Each finger of a robotic hand leans sideways on a steel trunnion that turns in an aluminium boss. A plain bearing is needed between them.

- Boss: 13 mm across and 9.3 mm long, reamed 10 mm. Its inner face is the datum.
- Trunnion: 7.96 mm, nickel-plated alloy steel, with a 0.4 mm radius at its shoulder. The shoulder's face stands 0.5 mm in front of the datum.
- A 9 mm steel washer on the trunnion's end faces back at 9.45 mm behind the datum.
- Neither shoulder nor washer may rub on the boss; end play about 0.1 mm.
- Motion: 15° either way, greased once a year, in a dry room.
- Worst load: 540 N across the trunnion, 9 mm in front of the datum; with the finger further closed, up to 360 N pushes the shoulder toward the boss.
- 30 a year.

The load hangs in front of the bearing, so it mostly tilts the trunnion: 540 N × 13.7 mm = 7.4 N m about the bush's middle. Over 9.4 mm of length that gives an edge pressure of about 6 × 7,400 / (8 × 9.4²) + 540 / (8 × 9.4) = 70 MPa. That is high for a plain bearing, but the motion is slow, short and greased. Phosphor bronze stands it better than a plastic liner.

The bush is turned with an 8 mm bore and a 10.03 mm outside, for a press fit. It uses the boss's full length and stands 0.1 mm out behind, so the washer rubs on bronze. In front, a flange 12 mm across and 0.45 mm thick takes the shoulder's push. Together they leave 0.1 mm of end play.

A 0.4 mm chamfer in the flange's mouth clears the radius at the trunnion's root.

The part in FreeCAD (millimetres):

```python
"""Spread bush."""

import FreeCAD as App
import Part
from FreeCAD import Vector

EDGE_BREAK = 0.2
PRESS = 0.02
BOSS_IN = 51
BOSS_OUT = 60.3
SPREAD_D = 8
SPREAD_ROOT = 0.4
SPREAD_BUSH = 10


def seat(part, top, d, depth, lead_in):
    """A reamed hole with its lead-in."""
    bore = Part.makeCylinder(d / 2, depth, Vector(0, 0, top - depth))
    funnel = Part.makeCone(d / 2, d / 2 + lead_in, lead_in, Vector(0, 0, top - lead_in))
    return part.cut(bore).cut(funnel)


def make_ring(bore_d, d, length):
    """A bush, a washer or a bearing's ring, from z = 0 down."""
    base = Vector(0, 0, -length)
    ring = Part.makeCylinder(d / 2, length, base)
    bottom = [e for e in ring.Edges if abs(e.CenterOfMass.z + length) < 0.001]
    ring = ring.makeChamfer(EDGE_BREAK, bottom)
    return ring.cut(Part.makeCylinder(bore_d / 2, length, base))


inside, seat_d, tight = SPREAD_D, SPREAD_BUSH, 1.5 * PRESS
length = BOSS_OUT - BOSS_IN + 0.1
flange_d, flange, mouth = 12, 0.45, SPREAD_ROOT

ring = make_ring(inside, seat_d + tight, length)
ring = ring.fuse(Part.makeCylinder(flange_d / 2, flange))
ring = seat(ring, flange, inside, flange, mouth)

result = ring.removeSplitter()
Part.show(result)
```
